Design one blade of a two-blade folding propeller that turns anticlockwise seen from above. Two blades together should lift 50 N at 5,100 rpm, for which the motor has 1.2 N m, and about 25 N at 3,650 rpm in hover.

The blade swings 90 degrees each way on a fixed post, 8 mm across, whose axis is 19 mm from the shaft's. Hub and cover plate are 5.4 mm apart there. In that gap a 0.5 mm nylon washer lies on top of the blade's root, and a steel wave spring, pressed from 1.5 mm to 0.5 mm, lies under it. Both are 16 mm across. Rotation pulls the blade straight. The next propeller is close, so no point may pass 272 mm from the shaft. It flies from dusty fields in fair weather, and users replace damaged blades. We make 30,000 of this hand a year.

A twisted, tapered shape at this volume points to moulding, and the pull at speed calls for a filled plastic: PA6-GF30.

The tip is at 266.5 mm. I use a constant pitch of 178 mm, so the blade's angle falls from 21 degrees at 74 mm radius to 6 at the tip. Seen from above, the chord is widest at that inner radius, 50.5 mm (54 mm along its slope), and narrows to 12.5 mm. Camber, measured upright, is 5.6 % of the chord seen from above. The lift is calculated and has to be tested.

The root is a 20 mm disc, 4.4 mm thick, which fills the gap between the washer and the wave spring. The spring is of 0.2 mm steel, so it can give another 0.3 mm if a root comes out thick. The root's 8.25 mm bore turns freely on the post. At full speed the blade pulls with an estimated 950 N. Beside the bore there are about 52 mm² of plastic, so the direct stress is 18 MPa. Thickness falls from 4.4 mm to 1.5 mm at the tip, and the edges are 0.9 mm so that they fill. A small flat on the root takes the gate.

A plain blade wouldn't tell its hand or its upper side. Its root also fits upside down, where it lifts less, and on a clockwise propeller, where it pushes down and can tip the aircraft over at take-off. So the blade's upper face has the raised letters "CCW TOP", centred at 74 mm radius, 5 mm high and 0.3 mm proud. They warn the user, but don't stop a wrong fitting. I ask the clockwise blade's designer for "CW TOP" in the same place and size. Both blades of a propeller can break at once, so I also ask the arms' designer for "CCW" or "CW", printed 5 mm high on each arm's tube near the motor.

CAD program (CadQuery, mm):

```python
"""Blade CCW. The origin is on the pivot's axis, 19 mm from the shaft's, at the middle of the root's thickness; x runs outward and z up."""

import cadquery as cq
import math

DRAFT = 1
PROP_R, PROP_PITCH = 266.5, 178
BLADE_PIVOT_R = 19
BLADE_ROOT_D = 20
BLADE_ROOT_T = 4.4
BLADE_EDGE = 0.9
BLADE_POST_D, BLADE_PLAY = 8, 0.25
BLADE_CAMBER = 0.056  # of the chord seen from above; two blades: 50 N at 5100 rpm and 1.2 N m, 25 N at 3650 rpm and 0.6 N m
AEROFOIL = (  # along the chord, share of the thickness, share of the camber
    (0, 0, 0), (0.06, 0.45, 0.28), (0.17, 0.83, 0.66), (0.35, 1, 0.97), (0.6, 0.8, 0.92), (0.82, 0.42, 0.54), (1, 0, 0))
BLADE_ROWS = (  # radius, leading edge, trailing edge, thickness, share of the full pitch angle
    (23.5, 7.5, -7.5, 3.8, 0), (32, 8.5, -9, 4.1, 0), (41, 11, -14, 4.4, 0.2), (51, 14.5, -22, 4.4, 0.5),
    (62, 16.5, -29.5, 4.3, 0.8), (74, 17.5, -33, 4.2, 1), (92, 17.5, -30, 4, 1), (118, 16.5, -25.5, 3.7, 1),
    (150, 15, -20.5, 3.3, 1), (185, 13, -15.5, 2.8, 1), (220, 11, -11.5, 2.3, 1), (248, 9, -8.5, 1.9, 1), (PROP_R, 6, -6.5, 1.5, 1))
MARK, MARK_R, MARK_RISE = "CCW TOP", 74, 0.3  # raised letters, which tell the blade's hand and its upper side
MARK_H, MARK_W, MARK_PITCH, MARK_STROKE = 5, 3, 4, 0.6
LETTERS = {  # bars from (left, low) to (right, high), on a grid of three by three points round the letter's middle
    "C": ((-1, -1, -1, 1), (-1, 1, 1, 1), (-1, -1, 1, -1)),
    "W": ((-1, -1, 1, -1), (-1, -1, -1, 1), (0, -1, 0, 0), (1, -1, 1, 1)),
    "T": ((-1, 1, 1, 1), (0, -1, 0, 1)),
    "O": ((-1, -1, -1, 1), (-1, -1, 1, -1), (1, -1, 1, 1), (-1, 1, 1, 1)),
    "P": ((-1, -1, -1, 1), (-1, 1, 1, 1), (1, 0, 1, 1), (-1, 0, 1, 0))}


def blade_sections(hand):
    """Each row as (x from the pivot, its mean line from the leading edge back); a point of the line is (y, z, thickness)."""
    sections = []
    for radius, lead, trail, thick, share in BLADE_ROWS:
        rise, chord = math.tan(share * math.atan(PROP_PITCH / (2 * math.pi * radius))), lead - trail
        line = [(hand * (lead - chord * s), (lead - chord * s) * rise + BLADE_CAMBER * share * chord * bow,
                 BLADE_EDGE + (thick - BLADE_EDGE) * full) for s, full, bow in AEROFOIL]
        sections.append((radius - BLADE_PIVOT_R, line))
    return sections


hand = 1

wires = []
for x, line in blade_sections(hand):
    back = [(y, z + thick / 2) for y, z, thick in line]
    face = [(y, z - thick / 2) for y, z, thick in reversed(line)]
    wires.append(
        cq.Workplane("YZ", origin=(x, 0, 0))
        .spline(back)
        .lineTo(*face[0])
        .spline(face[1:], includeCurrent=True)
        .close()
        .val()
    )
blade = cq.Workplane(obj=cq.Solid.makeLoft(wires))

flat = 0.3 - BLADE_ROOT_D / 2  # flat for the gate
half = math.sqrt((BLADE_ROOT_D / 2) ** 2 - flat ** 2)
root = (
    cq.Workplane("XY")
    .moveTo(flat, -half)
    .threePointArc((BLADE_ROOT_D / 2, 0), (flat, half))
    .close()
    .extrude(BLADE_ROOT_T / 2, both=True, taper=2 * DRAFT)
    .faces(">Z")
    .workplane(origin=(0, 0, 0))
    .hole(BLADE_POST_D + BLADE_PLAY)
)
part = blade.union(root)

raised = part.translate((0, 0, MARK_RISE))
across, up = (MARK_W - MARK_STROKE) / 2, (MARK_H - MARK_STROKE) / 2
bars = cq.Sketch()
for i, letter in enumerate(MARK):
    if letter in LETTERS:
        middle = MARK_R - BLADE_PIVOT_R + (i - (len(MARK) - 1) / 2) * MARK_PITCH
        for left, low, right, high in LETTERS[letter]:
            bars = (
                bars.push([(middle + (left + right) / 2 * across, (low + high) / 2 * up)])
                .rect((right - left) * across + MARK_STROKE, (high - low) * up + MARK_STROKE)
                .reset()
            )

# each letter starts inside the blade, and its top follows the upper face
mark = (
    cq.Workplane("XY", origin=(0, 0, BLADE_ROOT_T / 2))
    .placeSketch(bars.clean())
    .extrude(MARK_H)
    .intersect(raised)
)

result = part.union(mark)
```
